- The glowing blue ring of a toy robot's smaller eye. A lamp with a 120 degree beam sits about 16 mm behind the face, its tip 2.6 mm off the eye's axis.
- Datum: the face surface on the eye's axis; depths run inward.
- Face plate: a conical seat, 13 degrees per side, radius 10.2 mm at 0.6 mm deep and 11.3 mm at 5.4 mm. There a shoulder faces inward, out to radius 12.5.
- Behind it a reflector tube ends at 6.7 mm deep, radii 11.2 to 12.2, and is screwed up against this piece.
- In the middle sits an opaque-looking cap, 10.2 mm across, with a rear flange of 12.6 mm that starts at 6.7 mm deep. It is bonded into this piece with solvent.
- Loads: 90 N outward, 110 N inward.
- 60,000 a year; for under-threes.

A ring this size must never come out of the face, so it goes in from behind. Its flange, 1.3 mm thick, rests on the shoulder between radii 11.3 and 12.5. That is 89 mm², so a 90 N pull gives 1 MPa. The reflector's end backs the same flange, and 110 N inward on its 73 mm² is 1.5 MPa.

I mould it in clear blue polycarbonate with a frosted surface. It is tough enough for a knock on the face, and it scatters the lamp's light so that the ring glows and does not show a bright spot.

The outside follows the seat's cone with 0.1 mm of play, so the ring centres itself as it is pushed home. The front is a dish that falls to 3 mm deep at the cap, which makes the eye look hollow. The back roughly follows the dish, so the wall there stays between about 1 and 2.5 mm, thickest under the rim, and the glow fairly even, though brighter on the lamp's side.

Round the hole a collar runs back to 6.7 mm. It guides the cap over 3.7 mm and gives the cap's flange a face to pull against. Against a push the solvent holds the cap. It does not fill the play round the cap's side, so I count only the flange's face on the collar's end: 110 N on 41 mm² is 2.7 MPa.

The model, in CadQuery:

```python
"""Small eye ring. z = 0 is the face surface on the eye's axis; z points out of the face, so depths are negative."""

import math
import cadquery as cq

EYES = {"large": (-14.8, 137.6, 15.8, 9.4, 4), "small": (19.8, 132.3, 10.2, 5.1, 3)}  # the eye's place in the toy (two values, not used here), radius of ring and centre, depth of the dish
EYE_SEAT = 5.4
EYE_BACK = 6.7
EYE_FLANGE = 2.3
EYE_CONE = 13


def slope(degrees):
    return math.tan(math.radians(degrees))


def eye_cone(name, z):
    """The radius of an eye ring's seat; it widens toward the back."""
    return EYES[name][2] - (z + 0.6) * slope(EYE_CONE)


name = "small"

_, _, r, centre, deep = EYES[name]
edge = lambda z: eye_cone(name, z) - 0.1
ring = (
    cq.Workplane("XZ")
    .moveTo(edge(-0.8), -0.8)
    .spline(
        [(r - 0.9, -0.3), (r - 2, -0.9), ((r + centre) / 2 - 0.3, -0.68 * deep), (centre + 0.05, -deep)],
        includeCurrent=True,
    )
    .lineTo(centre + 0.05, -EYE_BACK)
    .lineTo(centre + 1.4, -EYE_BACK)
    .lineTo(centre + 1.5, -deep - 0.9)
    .lineTo(r - 1.9, -2.8)
    .lineTo(r - 1.1, -2.8)
    .lineTo(r - 0.3, -EYE_BACK)
    .lineTo(r + EYE_FLANGE, -EYE_BACK)
    .lineTo(r + EYE_FLANGE, -EYE_SEAT)
    .lineTo(edge(-EYE_SEAT), -EYE_SEAT)
    .close()
    .revolve(360, (0, 0, 0), (0, 1, 0))
)

result = ring
```
